- A dark armour panel for the right side of a toy robot's waist, from beside the middle round to the side seam.
- Datum: x to the robot's left (so negative here), y up from the floor, z forward from the side seam.
- Seat: the torso's curved skin (surface supplied), with 3.0 mm holes along z at (-13, 191) and (-23, 196).
- Raised neighbours, before draft: a shield, 2.4 mm high, with its edge at x = -7.3 up to y = 194, then through (-9.5, 197) and (-9, 201); a belt below, 2 mm high, through (-8, 183), (-17, 184.5), (-25, 188) and (-42, 190); a rib above, 1 mm high, through (-24.6, 208.6), (-27.4, 203.2) and (-44, 201.2); a coloured insert from (-10, 202) to (-19.5, 209.5).
- Must not cross the seam at z = 0, where the torso opens.
- Handled constantly; no working load.
- Yearly need: 100,000.

This is where hands hold the robot, so the panel should lie low and have no edge to catch. Charcoal ABS gives the colour without paint.

The base stands 1.2 mm above the skin, below belt and shield and only 0.2 mm above the rib. Two lands rise to 1.9 mm and break the surface into armour plates, still under the belt's 2 mm.

The panel wraps round the side and stops at z = 0.5, so the torso can be opened without touching it. That wrap still draws straight forward from a two-plate mould, because the skin leans 1.5 degrees and the panel's edges 0.6 degrees.

Left square, the end at the seam would be an edge to catch: the torso's skin behind it is bare, so a step 1.2 mm high and about 12 mm long would meet fingers that slide forward. The outer corner of this end is therefore rounded to 0.8 mm, which leaves a step of 0.4 mm; the mould's rear half forms the round, with the parting line at z = 1.3 there.

Two pegs, 2.9 mm at their tips, set position and angle in the 3.0 mm holes. A gap of 0.05 mm under the panel takes the cement that holds it.

CAD program (FreeCAD, mm):

```python
"""Right waist panel."""

import math
import FreeCAD as App
import Part
from FreeCAD import Vector


def flipped(points):
    return [(-p[0], *p[1:]) for p in reversed(points)]


draft = 1.5  # skins
rib_draft = 0.6  # bosses, ribs and the edges of panels
cement = 0.05  # gap under cemented trim
peg_d = 3.0  # locating pegs of the trim
torso_front = ((
    (177, (33, 12), (28, 21), (18, 26), (7, 28)), (190, (31, 12), (26, 21), (17, 26), (7, 28)), (199, (31, 12), (26, 22), (17, 28), (7, 31)),
    (206, (36, 13), (30, 24), (19, 32), (7, 35)), (215, (43, 13), (34, 26), (20, 35), (7, 38)), (225, (46.5, 13), (36, 29), (21, 39), (7, 39)),
    (238, (45.2, 13), (39, 27), (22, 38), (7, 38)), (249, (44, 12), (38, 22), (22, 31), (7, 33)), (257, (43, 9), (37, 16), (22, 22), (7, 23)),
    (262.5, (42, 6), (36, 10), (22, 13), (7, 14))), 1, (2.5, 0.94, 0.93), (2.5, 0.95, 0.6))
waist_panel = [(20, 209.3), (10.2, 201.5), (9.9, 196.8), (7.7, 193.9), (7.7, 183.4), (17, 184.9), (25, 188.4), (42, 190.4), (42, 200.5), (27, 202.5), (24, 208)]
waist_pegs = ((13, 191, 24), (23, 196, 20.5))
seam_r = 0.8  # rounds the panel's end at the seam, which fingers meet as they slide forward
END_WEIGHT = 10  # puts more of a skin's sections into its rounded ends


def mitre(a, b, c, first, second):
    """Corner b, after the sides ab and bc have moved to their left by first and second."""
    (ux, uy), (vx, vy) = [((q[0] - p[0]) / math.dist(p, q), (q[1] - p[1]) / math.dist(p, q)) for p, q in ((a, b), (b, c))]
    along, across = (second - first) * (ux * vy - uy * vx), (first + second) / (1 + ux * vx + uy * vy) / 2
    along /= -max(1 - ux * vx - uy * vy, 0.3) * (1 + ux * vx + uy * vy) * 2
    return b[0] - (uy + vy) * across + (ux + vx) * along, b[1] + (ux + vx) * across + (uy + vy) * along


def contour(points, inset=0.0, z=0.0):
    """A closed outline through corners (x, y), moved inward by inset."""
    if sum(p[0] * q[1] - p[1] * q[0] for p, q in zip(points, [*points[1:], points[0]])) < 0:
        points = points[::-1]
    corners = [Vector(*mitre(points[k - 1], p, points[(k + 1) % len(points)], inset, inset), z) for k, p in enumerate(points)]
    return Part.makePolygon([*corners, corners[0]])


def pad(points, z0, z1, lean=rib_draft):
    """An outline at z0, drawn to z1. It narrows on the way by lean degrees a side, or widens if that is negative."""
    end = contour(points, abs(z1 - z0) * math.tan(math.radians(lean)), z1)
    return Part.makeLoft([contour(points, 0, z0), end], True, True)


def post(at, d, z0, z1, lean):
    """A round of diameter d at z0 that narrows toward z1 by lean degrees a side."""
    height = z1 - z0
    return Part.makeCone(d / 2, d / 2 - height * math.tan(math.radians(lean)), height, Vector(*at, z0))


def even(rows, count):
    """Rows of numbers at even steps, on curves that pass through the given rows and never overshoot them."""
    steps = [math.hypot(b[0] - a[0], max(abs(v - u) for u, v in zip(a[1:], b[1:]))) for a, b in zip(rows, rows[1:])]
    rates = [[(v - u) / h for u, v in zip(a, b)] for a, b, h in zip(rows, rows[1:], steps)]
    slopes = [rates[0], *([2 * p * q / (p + q) if p * q > 0 else 0 for p, q in zip(a, b)] for a, b in zip(rates, rates[1:])), rates[-1]]
    out = []
    for i in range(count):
        s, k = i * sum(steps) / (count - 1), 0
        while k < len(steps) - 1 and s > steps[k]:
            s, k = s - steps[k], k + 1
        t, h = s / steps[k], steps[k]
        out.append([(1 + 2 * t) * (1 - t) ** 2 * a + t * (1 - t) ** 2 * h * p + t * t * (3 - 2 * t) * b + t * t * (t - 1) * h * q
                    for a, b, p, q in zip(rows[k], rows[k + 1], slopes[k], slopes[k + 1])])
    return out


def corners_of(row):
    """A row's corners, with the foot of each side wall on the parting plane and draft up to its head."""
    points = flipped(row[1:])[::-1] + list(row[1:])[::-1]
    (x0, z0), (x1, z1), slope = points[0], points[-1], math.tan(math.radians(draft))
    return [(x0, 0), (x0 + slope * z0, z0), *points[1:-1], (x1 - slope * z1, z1), (x1, 0)]


def sunk(sections, heights, depth):
    """The sections of a skin that lies depth under the given one, measured square to its surface."""
    out = []
    for k, points in enumerate(sections):
        low, high, shifts = max(k - 1, 0), min(k + 1, len(sections) - 1), []
        for i, (a, b) in enumerate(zip(points, points[1:])):
            dx, dz = [sum(sections[high][j][c] - sections[low][j][c] for j in (i, i + 1)) / 2 for c in (0, 1)]
            slope = (dx * (b[1] - a[1]) - dz * (b[0] - a[0])) / math.dist(a, b) / (heights[high] - heights[low])
            shifts.append(-depth * min(math.hypot(1, slope), 2.4))
        inner = [mitre(a, b, c, p, q) for a, b, c, p, q in zip(points, points[1:], points[2:], shifts, shifts[1:])]
        out.append([(points[0][0] - shifts[0], 0), *inner, (points[-1][0] + shifts[-1], 0)])
    return out


def closing(y, points, way, rise, keep_x, keep_z):
    """Rows that close a skin beyond y over rise, down to a drafted end face with keep_x of its width and keep_z of its height."""
    middle, rows = (points[0][0] + points[-1][0]) / 2, []
    for angle in (18, 36, 54, 70, 84):
        c, s = math.cos(math.radians(angle)), math.sin(math.radians(angle))
        shape = [(middle + (x - middle) * (keep_x + (1 - keep_x) * c), z * (keep_z + (1 - keep_z) * c)) for x, z in points]
        rows.append([y + way * rise * s, -way * END_WEIGHT * s, *(v for p in shape for v in p)])
    return rows


def skin(form, depth=0.0):
    """A smooth half body, or the body that lies depth inside it. It runs a little past the parting plane.

    form: (rows, crisp, bottom, top). A row is its y and the corners (x, z) of its symmetric section, from the wall in to the middle.
    crisp: 0 rounds the corners fully, 1 and 2 leave flats between them.
    bottom, top: (rise, keep_x, keep_z) closes that end."""
    rows, crisp, bottom, top = form
    fine = even([[row[0], *(v for p in corners_of(row) for v in p)] for row in rows], 3 * len(rows))
    heights = [row[0] for row in fine]
    sections = sunk([list(zip(row[1::2], row[2::2])) for row in fine], heights, depth)
    table = [[y, 0, *(v for p in points for v in p)] for y, points in zip(heights, sections)]
    for way, end, k in ((-1, bottom, 0), (1, top, -1)):
        rise = max(end[0] - depth, min(end[0], 3))
        start = heights[k] + way * (end[0] - depth - rise)
        body = [row for row in table[::way] if way * (row[0] - start) < -0.5]
        table = [*body, [start, *table[k][1:]], *closing(start, sections[k], way, rise, *end[1:])][::way]
    wires, tilt, drop = [], math.tan(math.radians(draft)), 4 + 0.6 * depth
    for y, lean, *flat in even(table, min(2 * len(rows) + 12, 30)):
        points = list(zip(flat[::2], flat[1::2]))
        below = lambda foot, head, z: (foot[0] + (head[0] - foot[0]) * z / head[1], z)
        points = [below(points[0], points[1], -1), *points[1:-1], below(points[-1], points[-2], -1)]
        poles = [(a[0] + (b[0] - a[0]) * i / (crisp + 1), a[1] + (b[1] - a[1]) * i / (crisp + 1)) for a, b in zip(points, points[1:]) for i in range(crisp + 1)]
        poles = [(points[0][0] - tilt * drop, -drop), *poles, points[-1], (points[-1][0] + tilt * drop, -drop)]
        spans = len(poles) - 4
        poles = [Vector(x, y + lean / END_WEIGHT * tilt * z, z) for x, z in poles]
        arch = Part.BSplineCurve()
        arch.buildFromPolesMultsKnots(poles, [3] + [1] * (spans + 1) + [3], [-0.5, *range(spans + 1), spans + 0.5], False, 2)
        wires.append(Part.Wire([arch.toShape(), Part.LineSegment(poles[-1], poles[0]).toShape()]))
    return Part.makeLoft(wires, True, False, False, 8)


def relief(form, height, outline, z):
    """A raised field: the skin, grown by height, within an outline."""
    return skin(form, -height).common(pad(outline, z, 60))


def trim(form, top, outline, pegs, z, under=-cement, lands=()):
    """A panel that lies on a skin, with its pegs and the raised lands (height, outline) on it."""
    panel = relief(form, top, outline, z)
    for height, land in lands:
        panel = panel.fuse(relief(form, height, land, z))
    stems = [post((x, y), peg_d - 0.2, end - 5, 60, -rib_draft) for x, y, end in pegs]
    panel = panel.cut(skin(form, under).cut(stems))
    for x, y, end in pegs:
        panel = panel.cut(Part.makeCylinder((peg_d + 1) / 2, end + 8, Vector(x, y, -8)))
    return panel


def make_left_waist_panel():
    panel = trim(torso_front, 1.2, waist_panel, waist_pegs, z=0.5,
                 lands=[(1.9, [(8.6, 184.4), (16.5, 185.8), (18.5, 195), (11, 199), (10.8, 196.3), (8.6, 193.5)]),
                        (1.9, [(11.6, 201.2), (19.5, 197), (25.5, 202), (23.2, 207.2), (20.2, 208)])])
    # The outer of the two long edges of the end face at z = 0.5
    ends = [e for e in panel.Edges if 0.4 < e.CenterOfMass.z < 0.6 and 192 < e.CenterOfMass.y < 199]
    return panel.makeFillet(seam_r, [max(ends, key=lambda e: e.CenterOfMass.x)])


part = make_left_waist_panel()

result = part.mirror(Vector(0, 0, 0), Vector(1, 0, 0))
Part.show(result)
```
